- Rear corner upright of a machine guard built from 40 mm slotted profile; an end wall and the rear wall meet at it.
- Heights are from the post's foot. A 40 mm corner connector sits below it and another above, 1,270 mm apart. Each holds the post by one M8 screw on its axis.
- End wall: a rail at 340 mm, with mesh below it whose edge needs a slot 8 mm wide and 12.2 mm deep. Above the rail stands a framed screen, tied to the post's outer face by plates with M6 screws at 610 and 1,041 mm.
- Rear wall: rails at 380 and 1,065 mm.
- All rails butt against the post and have M8 threads in their ends.
- Load: a person's push on the rails, 200 N.
- 12 a year, assembled by two fitters.

Everything that meets this post wants either a slot or a screw, so it is a length of the guard's own 40 x 40 mm profile, anodised, with no bracket added. Twelve a year would not pay for a section of its own.

It is sawn to 1,270 mm and its core tapped M8, 24 mm deep, at both ends for the corner connectors.

The three rails are held by screws that pass right through the post into their cores. Each hole is 9 mm, opened to 14 mm from the far side until the head's seat is 26 mm from the rail's end. An M8 x 45 then reaches 19 mm into the rail, and its head lies below the surface. One hole points along the end wall, two along the rear wall. The lowest two cross at right angles but are 40 mm apart in height, so their 14 mm recesses don't meet.

The slots stay free for the mesh, and for nuts behind the screen's plates.

The part in CadQuery (millimetres):

```python
"""Far corner post."""

import cadquery as cq

DECK = 820  # top of the deck above the floor
TOP = 2170
CLEAR = 9
CAP_HEAD = 13
SLOT_MOUTH, SLOT_LIP, SLOT_FLOOR, SLOT_ROOM, CORE = 8.2, 4.5, 12.25, 20, 6.8  # slot I8
P = 40  # profile grid
CORE_THREAD = 24  # depth of the M8 thread in a profile's core
GRIP = 26  # from a bolt's head to the face where the bolt leaves the profile
SILL, HEAD, WAIST = DECK + P, TOP - P, 1220  # top of the sills, underside of the top rails and of the end screens
POST_H = HEAD - SILL
REAR_RAILS = (WAIST + P / 2, 1925)  # middles of the rear wall's rails above the floor

# Slots I8 all round and a core hole, threaded at both ends
half = [
    (SLOT_MOUTH / 2, 0),
    (SLOT_MOUTH / 2, SLOT_LIP),
    (SLOT_ROOM / 2, SLOT_LIP),
    (SLOT_ROOM / 2, 7.5),
    (SLOT_ROOM / 2 + 7.5 - SLOT_FLOOR, SLOT_FLOOR),
]
slot = (
    cq.Workplane("XY", origin=(0, -P / 2, 0))
    .polyline(half + [(-u, v) for u, v in reversed(half)])
    .close()
    .extrude(POST_H)
)

post = (
    cq.Workplane("XY")
    .box(P, P, POST_H, centered=(True, True, False))
    .edges("|Z")
    .fillet(2)
    .faces(">Z")
    .workplane(origin=(0, 0, POST_H))
    .hole(CORE)
    .faces(">Z")
    .workplane(origin=(0, 0, POST_H))
    .hole(8, CORE_THREAD)
    .faces("<Z")
    .workplane(origin=(0, 0, 0))
    .hole(8, CORE_THREAD)
)
for angle in (0, 90, 180, 270):
    post = post.cut(slot.rotate((0, 0, 0), (0, 0, 1), angle))

# Bolts for the end wall's rail and the rear rails, their heads sunk into the profile
bolts = [("YZ", (P / 2 - GRIP, 0, WAIST - P / 2 - SILL))]
bolts += [("XZ", (0, GRIP - P / 2, z - SILL)) for z in REAR_RAILS]
for plane, bolt_head in bolts:
    seat = cq.Workplane(plane, origin=bolt_head)
    post = post.cut(seat.circle(CLEAR / 2).extrude(GRIP))
    post = post.cut(seat.circle((CAP_HEAD + 1) / 2).extrude(-2 * P))

result = post
```
